Datum: the knuckle's spindle axis; X along the finger, Z to the back of the hand.

- Job: closes the gear space on top of a prosthetic finger's drive housing and guides the motor lead over it.
- Housing: a shelf at z 8.9, 15 mm wide, from x −16.5 to a wall at x −5.5. Two M1.6 threads in the shelf at x −14.6, y ±5.5.
- Gears: two, 7 mm across, on axes along Z and X that cross at x −11, z 13.5. They reach 4.5 mm down and forward from there.
- Lead: 1.6 mm thick, leaves the wall at z 19.1 and must run down behind the housing, bent to no less than 8 mm radius.
- Motion: the housing turns 90° under a fixed hood. Its roof comes within 23.4 mm of the spindle, with corners rounded to 5.5 mm. Neither cap nor lead may touch it.
- Keep out dust and fingers; no working load.
- 1,000 a year.

Everything here follows from the sweep under the hood. The cap's back is an arc of 11.7 mm radius about x −6.7, z 8.5. Its furthest point is 22.5 mm from the spindle, so it passes the roof by 0.9 mm. The upper corners are rounded to follow the hood's.

The lead lies in a groove along the middle, on the same centre, which bends it to 10.6 mm. The groove is 1.5 mm wide for a 1.6 mm lead, so it grips while the adhesive sets. The ridges beside it stand 0.3 mm above the lead and would touch first. Below z 14.9 they are cut off flush with the housing's back, and the lead comes out of the groove; there it passes the roof by 1.5 mm.

Inside, two crossed round pockets of 7.8 mm clear the gears. They leave about 0.7 mm of wall under the groove at the thinnest, enough for a cover without load.

A plain two-part mould could form the cap, for the gear pockets open downward and the groove upward. But the solid above the lower pocket is up to 7 mm thick and would sink or hold voids as it cooled; sintered PA12 takes the shape as drawn and needs no mould. The screw heads sit 2.8 mm above the shelf in pockets open to the sides, below the swept outline.

The model, in CadQuery:

```python
"""Knuckle cap. Shuts the mitre gears in and sweeps clear under its hood; the motor lead is bonded in the groove over its back.
The ridges pass the hood's roof by 0.9 at the least, and the lead by 1.2."""

import cadquery as cq

MODULE = 0.6
WHEEL_TEETH = 25
WORM_PD = 7
WORM_X = -(MODULE * WHEEL_TEETH + WORM_PD) / 2
MITRE_ROOM = 7.8
MOTOR_Z = 13.5
MOTOR_FACE = -3.5
NOSE_L = 2
TUBE_Z = MOTOR_Z + 0.3
KNUCKLE_W = 15
KNUCKLE_BACK = -16.5
SHELF_Z = 8.9
KNUCKLE_TOP = TUBE_Z + KNUCKLE_W / 2
WALL_X = MOTOR_FACE - NOSE_L
LEAD_Z = 19.1
CAP_CENTRE = (-6.7, 8.5)
CAP_RIDGE = 0.3
CAP_SCREW = (-14.6, 5.5)
CAP_SEAT = 2.8
BAY_TOP = 23.4
CAP_PLAY = 0.8
LEAD_D = 1.6


def block(xs, ys, zs):
    """A box between two values on each axis."""
    return (
        cq.Workplane("XY")
        .box(xs[1] - xs[0], ys[1] - ys[0], zs[1] - zs[0], centered=False)
        .translate((xs[0], ys[0], zs[0]))
    )


def side(top, width):
    """The cap's side profile, rounded about CAP_CENTRE at the back, over a width in Y."""
    x, z = CAP_CENTRE
    back = x + z - top
    return (
        cq.Workplane("XZ")
        .moveTo(back, 0)
        .lineTo(0, 0)
        .lineTo(0, top)
        .lineTo(x, top)
        .tangentArcPoint((back, z), relative=False)
        .close()
        .extrude(width / 2, both=True)
    )


floor = LEAD_Z - LEAD_D / 2

room = (
    cq.Workplane("XZ")
    .polyline([(0, -6), (MITRE_ROOM / 2, -6), (MITRE_ROOM / 2, -2.4), (MITRE_ROOM / 2 - 1, -1.3), (0, -1.3)])
    .close()
    .revolve(360, (0, 0), (0, 1))
)

# Ridges with the lead's groove between them
groove = LEAD_D / 2 - 0.05
cap = (
    side(floor + LEAD_D + CAP_RIDGE, KNUCKLE_W)
    .cut(block((-20, 0), (-groove, groove), (0, KNUCKLE_TOP)))
    .union(side(floor, 2 * LEAD_D))
)

# Outer limits: the knuckle's section and the sweep under the hood
knuckle = (
    block((KNUCKLE_BACK, WALL_X - 0.1), (-KNUCKLE_W / 2, KNUCKLE_W / 2), (SHELF_Z, KNUCKLE_TOP))
    .edges("|X and >Z")
    .fillet(KNUCKLE_W / 2 - 0.1)
)
sweep = (
    cq.Workplane("XZ")
    .circle(BAY_TOP - CAP_PLAY)
    .extrude(KNUCKLE_W / 2 + 0.2, both=True)
    .edges("%CIRCLE")
    .fillet(6)
)
cap = cap.intersect(knuckle).intersect(sweep)

# Room for the mitre gears
for turn in (0, -90):
    cap = cap.cut(room.rotate((0, 0, 0), (0, 1, 0), turn).translate((WORM_X, 0, MOTOR_Z)))
half = MITRE_ROOM / 2 + 0.1
cap = cap.cut(block((WORM_X + 1.2, WALL_X), (-half, half), (SHELF_Z, MOTOR_Z + 0.5)))

# Screw holes and their seats
screw_x, screw_y = CAP_SCREW
holes = (
    cq.Workplane("XY", origin=(0, 0, SHELF_Z))
    .pushPoints([(screw_x, -screw_y), (screw_x, screw_y)])
    .circle(1.8 / 2)
    .extrude(KNUCKLE_TOP - SHELF_Z)
)
seat = (
    block(
        (KNUCKLE_BACK - 2, screw_x + 1.7),
        (screw_y - 1.7, screw_y * 2),
        (SHELF_Z + CAP_SEAT, KNUCKLE_TOP),
    )
    .edges("|Z")
    .fillet(1.6)
)
cap = cap.cut(holes).cut(seat).cut(seat.mirror("XZ"))

result = cap
```
